This side rail carries a belt conveyor's sliding bed and everything bolted to one side of it, for cartons of up to 15 kg. The drum axes are 1952 mm apart at the rail's mid-height; from a datum 20 mm inside the head drum's axis, pairs of M6 screws 34 mm apart in height enter the outer face at 68 and 1844 mm (drum bearings), 102 (belt tensioner), 152, 192, 1682 and 1722 (stands), and 1272 and 1612 (guides), with single ones in the lower row at 962 and 1042 for a table bracket. The bed lies 39 mm above the drum axes on M5 screws 187.5 mm from the belt's middle, at 92, 552, 1272 and 1752 mm, and the rail must fit between 173 and 200 mm from the belt's middle. Forty a year.

Twenty M6 screws enter one face, so that face decides the section. I use an aluminium profile, 25 × 78 mm, with two hollow cells. The outer wall is 9 mm, which gives M6 one and a half diameters of thread. The top wall is 6 mm for the bed's M5 screws, and the other outer walls are 3 mm. Plain tube would need inserts or nuts that nobody can reach.

The rail is sawn to 1912 mm, so it ends 20 mm short of both drum axes, and is then drilled and tapped. Its inner face lies 175 mm from the belt's middle, just clear of the drums.

Between the stands it spans 1530 mm. Half a 15 kg carton, 74 N at mid-span, bends it by 74 × 1530³ / (48 × 69 000 × 635 000) = 0.13 mm.

The part in CadQuery (millimetres):

```python
"""Near conveyor rail. z runs along it from the datum at the head drum's end; y = 0 is the height of the drum axes and y points down; the outer face is on +x."""

import cadquery as cq

HEAD_Y = -872
TAIL_Y = 1080
SIDE_W, SIDE_H, SIDE_GAP = 25, 78, 20  # the rails run on beside the drums to where the belt is 5 from them, and so guard the nips (EN 619)
SIDE_FACE_WALL, SIDE_TOP_WALL, SIDE_WALL = 9, 6, 3
SIDE_L = TAIL_Y - HEAD_Y - 2 * SIDE_GAP
BED_SCREW_Y = (-760, -300, 420, 900)
SCREW_ROW = 17  # above and below the rail's middle
END_PLATE_SCREW = 88
TAKE_UP_AT = 122
STAND_Y = (-680, 850)
LEG_PLATE_PITCH = 40
GUIDE_Y = (420, 760)
LINK_Y = 150
LINK_SCREW_Y = 40
SIDES = (1, -1)


def oblong(x0, x1, y0, y1):
    return [(x0, y0), (x1, y0), (x1, y1), (x0, y1)]


RAIL_START = HEAD_Y + SIDE_GAP
LINK_SCREWS = [LINK_Y + side * LINK_SCREW_Y for side in SIDES]


def conveyor_rail_section():
    """An aluminium profile with two cells and a groove down each face; the walls that take screws are thick."""
    w, h = SIDE_W / 2, SIDE_H / 2
    half = [(w, -h), (w, -4), (w - 3, -4), (w - 3, 4), (w, 4), (w, h)]
    cells = [oblong(SIDE_WALL - w, w - SIDE_FACE_WALL, *span) for span in ((8, h - SIDE_WALL), (SIDE_TOP_WALL - h, -8))]
    return half + [(-x, -y) for x, y in half], cells


places = [HEAD_Y + END_PLATE_SCREW, HEAD_Y + TAKE_UP_AT, TAIL_Y - END_PLATE_SCREW, *(y + k * LEG_PLATE_PITCH / 2 for y in STAND_Y for k in SIDES)]
places += GUIDE_Y
shape, cells = conveyor_rail_section()
rail = cq.Workplane("XY").polyline(shape).close().extrude(SIDE_L)
for cell in cells:
    rail = rail.cut(cq.Workplane("XY").polyline(cell).close().extrude(SIDE_L))

holes = [(k * SCREW_ROW, y) for y in places for k in SIDES] + [(SCREW_ROW, y) for y in LINK_SCREWS]
face_screws = (
    cq.Workplane("YZ", origin=(SIDE_W / 2, 0, 0))
    .pushPoints([(down, y - RAIL_START) for down, y in holes])
    .circle(6 / 2)
    .extrude(-SIDE_FACE_WALL)
)
bed_screws = (
    cq.Workplane("XZ", origin=(0, -SIDE_H / 2, 0))
    .pushPoints([(0, y - RAIL_START) for y in BED_SCREW_Y])
    .circle(5 / 2)
    .extrude(-SIDE_TOP_WALL)
)

result = rail.cut(face_screws).cut(bed_screws)
```
